The turning top of a small drone motor, this piece joins the magnet ring to the shaft and carries the propeller's seat. Its datum is the flat face under that seat. The seat has two M1.6 screws 7 mm to each side of the axis, along its 19.2 mm length; it is 14.4 mm wide, with corners of 6.5 mm radius. The 3 mm shaft, 3.02 mm where it grips, is pressed in from above and has a collar that rests on the datum face. The upper bearing's inner ring, 4.6 mm across, lies 5.5 mm below; its outer ring must not be touched. The magnet ring, 24 mm outside and 22.6 mm inside, begins 4.5 mm below and is bonded on. The magnets inside it begin 5.5 mm below and reach in to 10.2 mm from the axis. The windings reach up to 4.4 mm below the face, between 5.9 and 9 mm from the axis, and need cooling air. It turns at up to 8,000 rpm with 0.11 N m and 6.5 N of lift, in dust. We need 80,000 a year.

At 8,000 rpm any runout shakes the aircraft, so the shaft's bore must run true to the magnet ring's seat. Turning gives that, and 6061-T6 keeps the rotating mass low. Paint protects the outside.

The roof is 2 mm thick and leaves 2.4 mm over the windings. In its middle a 7 mm boss lengthens the bore to 5.5 mm, so the press fit has enough grip. The boss ends in a narrow 4.2 mm tip that touches only the bearing's inner ring.

At the rim a short spigot, 0.8 mm high and 0.04 mm under the magnet ring's bore, centres the ring while the adhesive sets.

Four 3.2 mm holes through the roof, 8.7 mm from the axis, let air past the windings. They lie at 75° from the line through the seat's screws, where the seat covers less than a tenth of each and 1.3 mm of roof is left between neighbours. At 55°, spread more evenly, it would cover two fifths of each. Two more holes take the seat's screws. The outside has two grooves, 0.5 mm deep, which leave over 1 mm of wall.

The part in build123d (millimetres):

```python
"""Bell. z runs up the shaft from the motor's foot; the datum face under the propeller's seat is at z = 18."""

import math
from build123d import *

CUT = Mode.SUBTRACT
LEFT, RIGHT = SIDES = (1, -1)
UP, DOWN = (0, 0, 1), (0, 0, -1)
BELL_TOP = 18
CAN_TOP = 13.5
BELL_D = 24
CAN_BORE = 22.6
SHAFT_D = 3
BEARING_W = 3
BEARINGS_Z = (0, 9.5)
BELL_GROOVES, BELL_VENTS, BELL_VENT_R, BELL_VENT_D = (14.4, 16.1), (75, 105, 255, 285), 8.7, 3.2  # the seat's long sides cover less than a tenth of each vent
SEAT_SCREW_R = 7


def side_view(y=0):
    """Sketches of (x, z) that grow toward -y."""
    return Plane((0, y, 0), x_dir=(1, 0, 0), z_dir=(0, -1, 0))


def polar(r, angle):
    return r * math.cos(math.radians(angle)), r * math.sin(math.radians(angle))


def shape(points, plane=Plane.XY, r=0):
    """A face from its corners (u, v) or (u, v, radius)."""
    if sum(a[0] * b[1] - b[0] * a[1] for a, b in zip(points, points[1:] + points[:1])) < 0:
        points = points[::-1]
    corners, ends, edges = [Vector(p[0], p[1]) for p in points], [], []
    for k, here in enumerate(corners):
        back, ahead = ((corners[i % len(corners)] - here).normalized() for i in (k - 1, k + 1))
        radius, half = (points[k][2] if len(points[k]) > 2 else r), math.radians(back.get_angle(ahead) / 2)
        run = radius / math.tan(half) if half < 1.56 else 0
        ends.append((here + back * run, here + ahead * run))
        if run:
            edges.append(Edge.make_three_point_arc(ends[-1][0], here + (back + ahead).normalized() * (radius / math.sin(half) - radius), ends[-1][1]))
    edges += [Edge.make_line(a[1], b[0]) for a, b in zip(ends, ends[1:] + ends[:1]) if (a[1] - b[0]).length > 1e-6]
    face = Face(Wire(edges))
    return plane * (face if face.normal_at().Z > 0 else -face)


def disc(d, at=(0, 0, 0), way=UP):
    return Face(Wire.make_circle(d / 2, Plane(at, z_dir=way)))


def turn(profile):
    """A profile (radius, z) for revolve."""
    return shape(profile, side_view())


def bell_profile():
    r, inner, roof = BELL_D / 2, CAN_BORE / 2 - 0.02, BELL_TOP - 2
    grooves = [p for z in BELL_GROOVES for p in ((r, z), (r - 0.5, z), (r - 0.5, z + 0.8), (r, z + 0.8))]
    foot = BEARINGS_Z[1] + BEARING_W
    return [(SHAFT_D / 2, foot), (2.1, foot), (2.1, foot + 0.4), (3.5, foot + 0.4), (3.5, roof), (inner - 0.9, roof), (inner - 0.9, CAN_TOP - 0.8),
            (inner, CAN_TOP - 0.8),
            (inner, CAN_TOP), (r, CAN_TOP), *grooves, (r, BELL_TOP - 0.4), (r - 0.4, BELL_TOP), (SHAFT_D / 2, BELL_TOP)]


with BuildPart() as bell:
    revolve(turn(bell_profile()), Axis.Z)
    extrude([*(disc(BELL_VENT_D, (*polar(BELL_VENT_R, a), BELL_TOP), DOWN) for a in BELL_VENTS),
             *(disc(1.6, (way * SEAT_SCREW_R, 0, BELL_TOP), DOWN) for way in SIDES)], amount=2, mode=CUT)

result = bell.part
```
